- One finger cord of a prosthetic hand ends on this piece, which takes up the cord's slack.
- It slides in a channel 6.4 wide × 5.8 high and 21.5 deep, open at the front. Datum: the channel's mouth.
- Behind the channel is a 2.5 mm wall. A 2.9 × 19 mm tapping screw comes through it on the channel's centreline and pulls the piece in.
- Cord: 1 mm braid, tied by hand about 10 mm ahead of the mouth at the start.
- Draw needed: at least 8 mm. The screw must hold from the first turn.
- Pull: up to 54 N forward, steady while gripping.
- Sweat and rain; 250 a year.

54 N is small, but it acts on a piece under 6 mm thick with a hole at each end. The pin is PLA, printed solid and lying down, so the cord pulls along the layers and not across them.

At 5.8 × 5.2 mm it has 0.3 mm to each channel wall, and its square section stops it turning with the screw. It is 26 mm long. With 13 mm standing out at the start, 8.5 mm of draw is left, and the screw already holds 8 mm deep: 19 − 2.5 − 8.5.

The 2.3 mm pilot is 19 mm deep, so the screw doesn't bottom at full draw. The 2.2 mm eye sits 3 mm from the front, leaving a 1.9 mm bar for the knot. Beside the eye 3.6 × 5.2 = 18.7 mm² remains, so the stress is about 3 MPa. Edges are chamfered by 0.4 mm to enter the channel.

The part in CadQuery (millimetres):

```python
"""Tensioner pin. The origin is the middle of its front end."""

import cadquery as cq

DRAW_LONG = 26
DRAW_WIDE = 5.8
DRAW_HIGH = 5.2
EYE, EYE_AT = 2.2, 3
DRAW_SCREW_LONG = 19
DRAW_PILOT = 2.3

pin = (
    cq.Workplane("XY", origin=(-DRAW_LONG, 0, 0))
    .box(DRAW_LONG, DRAW_WIDE, DRAW_HIGH, centered=(False, True, True))
    .edges()
    .chamfer(0.4)
    .faces(">Z")
    .workplane(origin=(-EYE_AT, 0, 0))
    .hole(EYE)
    .faces("<X")
    .workplane(origin=(0, 0, 0))
    .hole(DRAW_PILOT, DRAW_SCREW_LONG)
)

result = pin
```
